- Carries motor, sensor and lower gear supports of a small servo, between sleeve and top cover. x from the case's middle, z from the deck's underside, mm.
- Outline 40.3 x 20.2; cover lands at z 3.2, and its rim, 0.55 inside the outline, and Ø3.9 screw bosses reach down to z 2.7. Four 2 mm screws pass on 35.8 x 15.6. Sleeve has Ø2.0 locating holes at x -3.3, y ±7.8.
- x -10.2: Ø17 motor below, Ø6 boss, two M1.6 screws 12.5 apart. Its pinion, Ø3.75, ends at z 4.7. Above it stands a fixed Ø1.49 pin, inside a gear's Ø8.8 hollow (z 4.8 to 7.7); the gear's hub comes down to z 7.55.
- x -1.2: Ø3.03 bush, z 1.1 to 3.4; Ø15.4 wheel, z 3.5 to 4.4, meshing with the motor pinion.
- x 10.05: bearing 6 x 10 x 2.5 from z -0.4, 113 N from the gears at stall, about 310 N with the stop pin on its stop as well; 10 mm square sensor below z -1.6, with a Ø3 shaft upward and a lug held at x 3.05, z -5.2 by a 1.7 x 5 tapping screw from below. A Ø2 pin on radius 6.1, in a wheel whose underside is at z 5.8, reaching down to z 2.4, must stop at ±95° under 341 N.
- 30,000 a year.

So many seats at different heights, 30,000 times a year, call for one moulding. PA6-GF30 is stiff enough to hold the gear centres.

The hard spot is above the motor, where a fixed pin has to stand over a turning pinion. A hood of 8.0 mm covers the pinion and fits the gear's hollow with 0.4 to spare. It is cut flat 1.1 from the motor's axis, which opens a window for the wheel, whose edge comes to 1.3. The pin is pressed into a 1.475 hole in the hood's roof.

The bearing is pressed into a 9.97 seat. A relief below it, 9.0 across, keeps the floor off the inner ring and cage. At a stop under stall the bearing takes about 310 N, over its static rating of 218 N. That factor of 0.7 is above the 0.5 usual for a ball bearing that hardly turns and needn't run quietly, but its races may dent slightly. Round it runs a sunk track for the stop pin, which ends at two lugs. Each has a rounded bed, about 1.8 wide and 3 deep in contact: 341 / 5.4 = 63 MPa.

Below, the deck is cored out, with a walled pocket for the sensor and two 1.9 pegs for the sleeve.

CAD program (CadQuery, mm):

```python
"""Gear deck. z = 0 is the underside of the whole case, 19.8 below the deck's underside (DECK_Z)."""

from math import acos, asin, cos, pi, radians, sin
import cadquery as cq

DRAFT, CORE_DRAFT = 1.0, 0.6
EDGE_R = 0.3
LEAD_IN = 0.3
BREAK = 0.15
PLAY, CLOSE_PLAY = 0.1, 0.05
CASE_L = 40.3
CASE_W = 20.2
CORNER_R = 0.8
DECK_Z = 19.8
COVER_Z = 23.0
SCREW_PITCH_X, SCREW_PITCH_Y, SCREW_HOLE = 35.8, 15.6, 2.2
PEG_X = -3.3
PEG_D = 1.9
PEG_H = 1.5
PINION_2, WHEEL_3 = (0.4, 10), (0.4, 35)  # module, count
PINION_3, OUTPUT_WHEEL = (0.5, 11), (0.5, 34)


def centres(pinion, wheel):
    module, count = pinion
    return module * (count + wheel[1]) / 2


OUTPUT_X = (CASE_L - CASE_W) / 2
CENTRE_X = OUTPUT_X - centres(PINION_3, OUTPUT_WHEEL)
MOTOR_X = CENTRE_X - centres(PINION_2, WHEEL_3)  # the far pin stands over the motor
TRAVEL = 95  # degrees from neutral to each stop; the controller ends its travel at 90
PIN_BORE, PIN_PLAY, FAR_PIN_PRESS = 1.5, 0.01, 0.015  # the far pin is tight in the hood
PIN_D = PIN_BORE - PIN_PLAY
FAR_PIN_Z = 25.1
BUSH_SEAT = 3.0
BUSH_BOSS_D = 5.4
DECK_BUSH_Z = 20.9
PINION_2_Z = 27.35
BEARING_OUTER, BEARING_WIDTH = 10, 2.5  # MR106, static rating 218 N
DECK_SEAT = BEARING_OUTER - 0.03
LOWER_BEARING_Z = 19.4
STOP_R = 6.1
STOP_PIN_D = 2.0
GROOVE_Z, PLATFORM_Z, RIM_W, PLATFORM_INSET, PLATFORM_NOTCH_D = 22.5, 23.2, 0.5, 1.8, 5.0
WHEEL_BAY_D, CHANNEL_W, CHANNEL_R = 16.6, 1.0, 0.6
WHEEL_SINK_D, WHEEL_SINK_Z = 15.6, 23.0  # the floor under the first wheel, inside a thin lip
DECK_CORE_Z, BAY_CORE_Z, MOTOR_FACE_Z = 21.3, 20.9, 20.2
HOOD_D, HOOD_BORE, HOOD_FLAT, HOOD_ROOF_Z, HOOD_TOP, HOOD_BOSS_D = 8.0, 4.4, 1.1, 24.7, 26.9, 3.4
RELIEF_D, RELIEF_H, POT_HOLE = 9.0, 0.3, 3.2  # under the lower bearing, clear of its inner ring and cage
TRACK_R, TRACK_Z = 7.4, LOWER_BEARING_Z + BEARING_WIDTH  # the stop pin's way
LUG_R, LUG_TOP = 8.0, 25.4  # the end stops, on which the pin beds 3 deep: 63 MPa at stall
MOTOR_SCREW_PITCH, MOTOR_SCREW_Z, MOTOR_SCREW_HOLE, MOTOR_SCREW_SINK = 12.5, 21.9, 1.8, 3.6
MOTOR_BORE = 17.1
BAY_X0, BAY_X1, BAY_R, BAY_CHAMFER = -2.0, 18.85, 3.0, 4.4
MOTOR_D = 17.0
MOTOR_BOSS_D = 6.0
POT_Z = 18.2
POT_W = 10.0
POT_POCKET_H, POT_POCKET_WALL, POT_LUG_X, POT_LUG_W, POT_LUG_T = 3.6, 1.0, -7.0, 3.8, 0.8
POT_PILOT_D, POT_PILOT_L = 1.4, 4.7
CASE_SCREWS = [(sx * SCREW_PITCH_X / 2, sy * SCREW_PITCH_Y / 2) for sx in (-1, 1) for sy in (-1, 1)]
PEGS = [(PEG_X, side * SCREW_PITCH_Y / 2) for side in (-1, 1)]
MOTOR_SCREWS = [(MOTOR_X, side * MOTOR_SCREW_PITCH / 2) for side in (-1, 1)]
POT_LUG_Z = POT_Z - POT_POCKET_H - POT_LUG_T


def level(z, x=0.0):
    return cq.Workplane("XY", origin=(x, 0, z))


def level_down(z, x=0.0):
    """A level that faces down."""
    return cq.Workplane(cq.Plane(origin=(x, 0, z), xDir=(1, 0, 0), normal=(0, 0, -1)))


def polar(radius, angle):
    return radius * cos(angle), radius * sin(angle)


def rounded_rectangle(length, width, radius):
    return cq.Sketch().rect(length, width).vertices().fillet(radius)


def case_outline(inset=0.0):
    return rounded_rectangle(CASE_L - 2 * inset, CASE_W - 2 * inset, max(CORNER_R - inset, EDGE_R))


def turned(x, points):
    """The solid of revolution about the upright axis at x, from (radius, height) corners."""
    return cq.Workplane("XZ", origin=(x, 0, 0)).polyline(points).close().revolve(360, (0, 0, 0), (0, 1, 0))


def bay_room():
    """The sleeve's room for sensor and board."""
    return (
        level(DECK_Z, (BAY_X0 + BAY_X1) / 2)
        .rect(BAY_X1 - BAY_X0, MOTOR_BORE)
        .extrude(DECK_CORE_Z - DECK_Z)
        .edges("|Z and <X").fillet(BAY_R)
        .edges("|Z and >X").chamfer(BAY_CHAMFER)
        .edges("|Z").filter(lambda e: e.Center().x > OUTPUT_X).fillet(CORNER_R)
    )


def motor_room():
    """The motor's seat and the room of its pinion, which opens toward the first wheel."""
    seat = (MOTOR_BOSS_D + CLOSE_PLAY) / 2
    return turned(MOTOR_X, [(0, DECK_Z), (MOTOR_BORE / 2 + BREAK, DECK_Z), (MOTOR_BORE / 2, MOTOR_FACE_Z), (seat + LEAD_IN, MOTOR_FACE_Z),
                            (seat, MOTOR_FACE_Z + LEAD_IN), (seat, DECK_CORE_Z), (HOOD_BORE / 2 + CLOSE_PLAY, DECK_CORE_Z),
                            (HOOD_BORE / 2, HOOD_ROOF_Z), (0, HOOD_ROOF_Z)])


def bearing_room():
    """The lower bearing's seat with its lead-in, and the well over it."""
    seat, floor = DECK_SEAT / 2, LOWER_BEARING_Z - RELIEF_H
    return turned(OUTPUT_X, [(0, floor), (RELIEF_D / 2, floor), (RELIEF_D / 2, LOWER_BEARING_Z), (seat, LOWER_BEARING_Z), (seat, TRACK_Z - LEAD_IN),
                             (seat + LEAD_IN, TRACK_Z), (seat + LEAD_IN + CLOSE_PLAY, LUG_TOP), (0, LUG_TOP)])


def stop_sweep(z, height):
    """The sector about the output that the stop pin travels, with a bed for the pin at each end."""
    toe = polar(CASE_W, radians(TRAVEL))
    beds = [polar(STOP_R, side * (radians(TRAVEL) - CLOSE_PLAY / STOP_R)) for side in (-1, 1)]
    return (
        level(z, OUTPUT_X)
        .polyline([(0, 0), (toe[0], -toe[1]), (CASE_W, -toe[1]), (CASE_W, toe[1]), toe])
        .close()
        .extrude(height)
        .union(level(z, OUTPUT_X).pushPoints(beds).circle(STOP_PIN_D / 2 + CLOSE_PLAY).extrude(height))
    )


def round_wheel(radius, angle):
    """The point at an angle about the first wheel."""
    x, y = polar(radius, angle)
    return CENTRE_X + x, y


def lug_angle(radius):
    """The angle at which a circle about the first wheel meets the lugs' circle."""
    reach = OUTPUT_X - CENTRE_X
    return acos((reach**2 + radius**2 - LUG_R**2) / (2 * reach * radius))


def raised_platform():
    x, y = CASE_L / 2 - PLATFORM_INSET, CASE_W / 2 - PLATFORM_INSET
    height = PLATFORM_Z - GROOVE_Z
    # a channel runs in from each side, round the first wheel
    inner, middle, outer = (WHEEL_BAY_D / 2 + part * CHANNEL_W for part in (0, 0.5, 1))
    mouth = asin(y / outer)
    corner = round_wheel(outer, mouth)
    return (
        level(GROOVE_Z)
        .moveTo(-x, 0)
        .lineTo(-x, y)
        .lineTo(CENTRE_X, y)
        .threePointArc(round_wheel(inner, (pi / 2 + lug_angle(inner)) / 2), round_wheel(inner, lug_angle(inner)))
        .threePointArc(round_wheel(middle, lug_angle(middle)), round_wheel(outer, lug_angle(outer)))
        .threePointArc(round_wheel(outer, (lug_angle(outer) + mouth) / 2), corner)
        .lineTo(x, y)
        .lineTo(x, 0)
        .close()
        .extrude(height)
        .edges("|Z")
        .edges(cq.selectors.NearestToPointSelector((corner[0], corner[1], GROOVE_Z + height / 2)))
        .fillet(CHANNEL_R)
        .mirror("XZ", union=True)
        .cut(level(GROOVE_Z).pushPoints(CASE_SCREWS).circle(PLATFORM_NOTCH_D / 2).extrude(height))
    )


lugs = (
    level(PLATFORM_Z, OUTPUT_X)
    .circle(LUG_R)
    .extrude(LUG_TOP - PLATFORM_Z)
    .cut(level(PLATFORM_Z, CENTRE_X).circle(WHEEL_BAY_D / 2).extrude(LUG_TOP - PLATFORM_Z))
    .cut(stop_sweep(PLATFORM_Z, LUG_TOP - PLATFORM_Z))
)

hood_y = ((HOOD_D / 2) ** 2 - HOOD_FLAT**2) ** 0.5
hood = (
    level(PLATFORM_Z, MOTOR_X)
    .moveTo(HOOD_FLAT, hood_y)
    .threePointArc((-HOOD_D / 2, 0), (HOOD_FLAT, -hood_y))
    .close()
    .extrude(HOOD_TOP - PLATFORM_Z, taper=DRAFT)
    .faces(">Z").edges("%CIRCLE").chamfer(LEAD_IN)
    .union(level(HOOD_ROOF_Z, MOTOR_X).circle(HOOD_BOSS_D / 2).extrude(PINION_2_Z - CLOSE_PLAY - HOOD_ROOF_Z))
)

track = (
    level(TRACK_Z, OUTPUT_X)
    .circle(TRACK_R)
    .extrude(PLATFORM_Z - TRACK_Z)
    .intersect(stop_sweep(TRACK_Z, PLATFORM_Z - TRACK_Z))
)

deck = (
    level(DECK_Z)
    .placeSketch(case_outline())
    .extrude(COVER_Z - DECK_Z, taper=CORE_DRAFT)
    .cut(level(GROOVE_Z).placeSketch(case_outline(RIM_W)).extrude(COVER_Z - GROOVE_Z))
    .union(raised_platform())
    .cut(level(WHEEL_SINK_Z, CENTRE_X).circle(WHEEL_SINK_D / 2).extrude(PLATFORM_Z - WHEEL_SINK_Z))
    .cut(track)
    .union(lugs)
    .union(hood)
)

# Underside: cored out over the bay and the motor, with the sensor's pocket and two pegs
core_h = DECK_CORE_Z - DECK_Z
rib_l = OUTPUT_X + POT_LUG_X - MOTOR_X
core = (
    bay_room()
    .union(level(DECK_Z, MOTOR_X).circle(MOTOR_D / 2 - POT_POCKET_WALL).extrude(core_h))
    .cut(level(DECK_Z, MOTOR_X).circle(MOTOR_BOSS_D / 2 + POT_POCKET_WALL).extrude(core_h))
    .cut(level(DECK_Z, MOTOR_X).rect(BUSH_BOSS_D, MOTOR_D).extrude(core_h))
    .cut(level(DECK_Z, MOTOR_X + rib_l / 2).slot2D(rib_l + BUSH_BOSS_D, BUSH_BOSS_D).extrude(core_h))
)

pocket_w = POT_W + 2 * (POT_POCKET_WALL + PLAY)
pocket_h = BAY_CORE_Z - POT_Z + POT_POCKET_H
pocket = (
    level_down(BAY_CORE_Z, OUTPUT_X)
    .placeSketch(rounded_rectangle(pocket_w, pocket_w, POT_POCKET_WALL))
    .extrude(pocket_h, taper=CORE_DRAFT)
    .union(level_down(BAY_CORE_Z, OUTPUT_X + POT_LUG_X).circle(POT_LUG_W / 2).extrude(pocket_h, taper=CORE_DRAFT))
    .cut(level_down(POT_Z, OUTPUT_X).rect(POT_W + 2 * PLAY, POT_W + 2 * PLAY).extrude(POT_POCKET_H))
)
pocket = pocket.newObject(pocket.faces("<Z").val().innerWires()[0].Edges()).chamfer(LEAD_IN)

pegs = level(DECK_Z).pushPoints(PEGS).circle(PEG_D / 2).extrude(-PEG_H).faces("<Z").edges().chamfer(LEAD_IN)

deck = (
    deck.cut(core)
    # the floor of the stop pin's track
    .union(level(BAY_CORE_Z, OUTPUT_X).circle(LUG_R).extrude(DECK_CORE_Z - BAY_CORE_Z))
    .union(pocket)
    .copyWorkplane(level_down(POT_LUG_Z + POT_LUG_T, OUTPUT_X + POT_LUG_X))
    .pushPoints([(0, 0)])
    .cskHole(POT_PILOT_D, POT_PILOT_D + 2 * BREAK, 60, POT_PILOT_L)
    .union(pegs)
    .cut(motor_room())
    .cut(bearing_room())
    .copyWorkplane(level(PLATFORM_Z))
    .pushPoints(MOTOR_SCREWS)
    .cboreHole(MOTOR_SCREW_HOLE, MOTOR_SCREW_SINK, PLATFORM_Z - MOTOR_SCREW_Z, PLATFORM_Z - DECK_Z)
    .copyWorkplane(level(PINION_2_Z - CLOSE_PLAY))
    .pushPoints([(MOTOR_X, 0)])
    .cskHole(PIN_D - FAR_PIN_PRESS, PIN_D + 2 * BREAK, 60, PINION_2_Z - CLOSE_PLAY - FAR_PIN_Z)
    .copyWorkplane(level(WHEEL_SINK_Z))
    .pushPoints([(CENTRE_X, 0)])
    .cskHole(BUSH_SEAT, BUSH_SEAT + 2 * LEAD_IN, 90, WHEEL_SINK_Z - DECK_BUSH_Z)
    .cut(turned(OUTPUT_X, [(0, POT_Z), (POT_HOLE / 2 + LEAD_IN, POT_Z), (POT_HOLE / 2, LOWER_BEARING_Z - RELIEF_H),
                           (0, LOWER_BEARING_Z - RELIEF_H)]))
    .cut(level(DECK_Z).pushPoints(CASE_SCREWS).circle(SCREW_HOLE / 2).extrude(GROOVE_Z - DECK_Z))
)

result = deck
```
